At the mouth of a water cannon a fixed cone spreads the water into a hollow sheet. The cone sits on a central stem, and this part holds it there. It is the frontmost piece that people see.

Datum: the cone's front face, z outward.

- Cone: 48 mm across, with a 12 mm hole
- Stem: M10 thread, standing 11 mm out of the face
- Load: 20 bar behind the cone pushes it outward with up to 2.8 kN
- The water sheet leaves round the cone's edge and must not be touched
- Fitted and removed from the front with a hand tool, without marking the outside
- No water path through to the thread from the front
- Always wet, with grit in the spray; 1,200 a year

A plain nut would hold the load but leave the thread open to the spray, so this is a closed cap nut, turned from 304 bar.

Its 23 mm seat covers the cone's 12 mm hole widely: 2.8 kN on about 270 mm² is 10 MPa. It also stays well inside the 48 mm cone, clear of the water.

The M10 thread is 13.5 mm deep, so the 11 mm stem end never bottoms before the seat closes. From the front, a 5 mm hexagon socket, 4 mm deep, takes a key and leaves the outside smooth. The two drillings set the length: at 25 mm overall, about 1.5 mm of solid metal stays between them and shuts the thread off.

The front steps down to 11 mm for the last 6 mm, still enough round the socket, and the edges are chamfered.

CAD program (OpenSCAD, mm):

```openscad
// Tip. The cone's front face, the datum, lies at z = 224 here; z runs outward.

$fn = 96;

eps = 0.5;

CONE_TOP = 224;
STEM_THREAD = 10;
STEM_PITCH = 1.5;
TIP_D = 23;
TIP_STEP = 243;
TIP_END_D = 11;
TIP_END = 249;

TIP_THREAD = 13.5;
TIP_THREAD_DRILL = 16;
TIP_SOCKET = 5;
TIP_SOCKET_DEPTH = 4;

// The section of the tip, r against z, with its chamfers.
TIP = [
    [0, CONE_TOP],
    [TIP_D / 2 - 0.3, CONE_TOP],
    [TIP_D / 2, CONE_TOP + 0.3],
    [TIP_D / 2, TIP_STEP - 1.2],
    [TIP_D / 2 - 1.2, TIP_STEP],
    [TIP_END_D / 2, TIP_STEP],
    [TIP_END_D / 2, TIP_END - 1],
    [TIP_END_D / 2 - 1, TIP_END],
    [0, TIP_END]
];

// A drilled hole from the origin along +z, with the drill's point beyond its depth.
module drilled(d, depth, point = 140) {
    rotate_extrude()
        polygon([
            [0, -eps],
            [d / 2, -eps],
            [d / 2, depth],
            [0, depth + d / 2 / tan(point / 2)]
        ]);
}

// A hole tapped to the depth of thread.
module tapped(d, pitch, depth, thread) {
    drilled(d - pitch, depth);
    translate([0, 0, -eps])
        cylinder(d = d, h = thread + eps);
}

// A hexagon socket, across its flats, from top downwards.
module key_socket(across, top, depth) {
    translate([0, 0, top - depth])
        cylinder(r = across / 2 / cos(30), h = depth + eps, $fn = 6);
}

difference() {
    rotate_extrude()
        polygon(TIP);

    translate([0, 0, CONE_TOP])
        tapped(STEM_THREAD, STEM_PITCH, TIP_THREAD_DRILL, TIP_THREAD);

    translate([0, 0, TIP_END])
        mirror([0, 0, 1])
            drilled(TIP_SOCKET, TIP_SOCKET_DEPTH + 1);

    key_socket(TIP_SOCKET + 0.05, TIP_END, TIP_SOCKET_DEPTH);
}
```
